- The pin joins nine interleaved knuckles of an enclosure's door hinge. The hinge is 337.5 mm long, its bores are 5.4 mm, and it stands upright on a wall.
- It must stay in by itself, yet come out upward by hand, without tools, when the door is open.
- With the door shut it must be captive. A tab on the door then has its lower face 13.25 mm above the top knuckle. The tab covers 8.2 to 16.2 mm from the pin's axis toward the door.
- The body's front face lies 5.2 mm behind the axis. With the door shut, the edge of its hinge-side skirt lies 3.3 mm in front of the axis, 5.2 to 7.2 mm from it toward the door. This skirt reaches 15.25 mm above the top knuckle.
- Load: 250 N across the pin, shared by eight joints between knuckles. The bores are greased; the air carries oil and dust.

Gravity can hold an upright pin if its top end is wider than the bore, so a bent end does the work of a head, a clip and a pull handle. Straightened 304 stainless wire, cut and bent once, needs no coating that would wear off in the bores.

At 5 mm diameter it has 0.4 mm of play. The load is small: 31 N at each joint over 19.6 mm² is under 2 MPa.

The straight part fills all 337.5 mm of hinge. The bend starts right at the top knuckle, with a centreline radius of 7.5 mm, and the tail ends 16 mm from the axis. That puts it under the door's tab, with its upper side 10 mm above the knuckle. The shut door therefore lets the pin rise only 3.25 mm. Nor can the tail turn out from under the tab, as it lies between the body's face and the edge of the door's skirt. With the door open, the same tail is what the fitter pulls.

CAD program (FreeCAD, mm):

```python
"""Hinge pin."""

import FreeCAD as App
import Part
from FreeCAD import Vector

KNUCKLES = 9
KNUCKLE_L = 37.5
HINGE_L = KNUCKLES * KNUCKLE_L
PIN_D, PIN_BEND_R, PIN_TAIL = 5, 7.5, 16

top = HINGE_L / 2 + PIN_BEND_R

# on the wall it hangs by its bent tail
shank = Part.makeCylinder(PIN_D / 2, HINGE_L, Vector(-HINGE_L / 2, 0, 0), Vector(1, 0, 0))
circle = Part.makeCircle(PIN_D / 2, Vector(HINGE_L / 2, 0, 0), Vector(1, 0, 0))
bend = Part.Face(Part.Wire(circle)).revolve(
    Vector(HINGE_L / 2, 0, PIN_BEND_R), Vector(0, -1, 0), 90
)
tail = Part.makeCylinder(PIN_D / 2, PIN_TAIL - PIN_BEND_R, Vector(top, 0, PIN_BEND_R))

result = shank.multiFuse([bend, tail]).removeSplitter()
Part.show(result)
```
